A battery pack of about 0.3 kg drops into a cordless tool and must lock by itself. The bolt slides in the pack's lid, in a channel 12.4 mm wide with 4.1 mm of height. With the pack's face as datum, it must reach under a ledge that begins about 1 mm beyond that face, and draw back 3.5 mm to let go. A thumb slide joins it permanently through a post centred 18.5 mm behind the face, which tapers from 7.98 x 3.98 mm at the bolt's top to 7.92 x 3.92 mm at its underside. Behind it a spring, 3.6 mm outside and 2.8 mm inside, is 12 mm long when fitted and must not buckle. When the pack is pushed down, the tool's edge has to move the bolt aside. 2,000 a year.

Locking without a hand on the slide calls for a ramp: the nose is cut away underneath, 3 mm long and 3 mm high, so the tool's edge pushes the bolt back as the pack goes down. The flat top then catches about 2 mm under the ledge, and the 3.5 mm stroke clears it with room to spare.

The body is 12 x 3.6 mm, which slides freely in the channel, and 27.5 mm long. A through socket with the same taper as the slide's post takes it in an ultrasonic shear weld, which at this size needs an overlap of 0.2 to 0.3 mm a side. A plain socket of 7.94 x 3.94 mm would be tight on the post by only 0.02 mm a side, a tenth of that and less than moulding scatter. So the socket has a step: its lowest 1.5 mm starts at 7.5 x 3.5 mm and overlaps the post by 0.22 mm a side. Above the step it is 8.3 x 4.3 mm at the top, which leads the post in with 0.16 mm a side. That gap holds 8.2 mm³, enough for the 7.6 mm³ that the post displaces as it melts its way down. Both pieces are PC-ABS so that they fuse.

A 2.4 mm tail, 7.5 mm long, carries the spring. With the bolt drawn back the spring still has 8.5 mm, so the tail doesn't strike its end. The mould parts at the top face and along the tail's middle.

The part in OpenSCAD (millimetres):

```openscad
// Latch bolt. The pack's face is at y = 93.5, the ledge lies beyond it toward -Y, and Z is up.

$fn = 96;
eps = 0.01;

WALL = 2.5;
LID_TOP = 113;
BOLT_W = 12;
BOLT_T = 3.6;
BOLT_Y = [90.5, 118];
BOLT_R = 0.6;
POST_Y = 112;
BOLT_Z = LID_TOP - WALL - 0.2 - BOLT_T;
BOLT_TAIL_D = 2.4;
BOLT_TAIL_L = 7.5;
WELD_H = 1.5;  // height of the shear weld on the slide's post

y0 = BOLT_Y[0];
y1 = BOLT_Y[1];
top = BOLT_Z + BOLT_T;

// A round post, d across at z0, that narrows toward z1.
module post(d, z0, z1, draft = 0) {
    h = z1 - z0;
    translate([0, 0, z0])
        cylinder(h = h, r1 = d / 2, r2 = d / 2 - h * tan(draft));
}

// A rectangular pocket, w by l at z0, that narrows down to z1. It starts eps above z0.
module pocket(w, l, z0, z1, draft = 0) {
    h = z0 - z1 + eps;
    w0 = w + 2 * eps * tan(draft);
    l0 = l + 2 * eps * tan(draft);
    inset = 2 * h * tan(draft);
    translate([0, 0, z0 + eps])
        mirror([0, 0, 1])
            linear_extrude(height = h, scale = [1 - inset / w0, 1 - inset / l0])
                square([w0, l0], center = true);
}

// Its upper part leads the slide's post in and takes the melt; the post is welded into the lower part.
module bolt_socket() {
    step = BOLT_Z + WELD_H;
    translate([0, POST_Y, 0]) {
        pocket(8.3, 4.3, top, step, 0.5);
        pocket(7.5, 3.5, step, BOLT_Z - eps, 0.5);
    }
}

// The bar has its full size at the top and narrows downward.
module bar(draft) {
    hull()
        for (x = [-BOLT_W / 2 + BOLT_R, BOLT_W / 2 - BOLT_R], y = [y0 + BOLT_R, y1 - BOLT_R])
            translate([x, y, BOLT_Z])
                cylinder(h = BOLT_T, r1 = BOLT_R - BOLT_T * tan(draft), r2 = BOLT_R);
}

module lead_in() {
    rotate([90, 0, 90])
        linear_extrude(height = 2 * BOLT_W, center = true)
            polygon([
                [y0 - eps, top - 0.6 + eps],
                [y0 - eps, BOLT_Z - eps],
                [y0 + 3 + eps, BOLT_Z - eps]
            ]);
}

union() {
    difference() {
        bar(1);
        lead_in();
        bolt_socket();
    }
    // the spring is threaded on this tail
    translate([0, y1, BOLT_Z + BOLT_T / 2])
        rotate([-90, 0, 0])
            post(BOLT_TAIL_D, -0.5, BOLT_TAIL_L, 1);
}
```
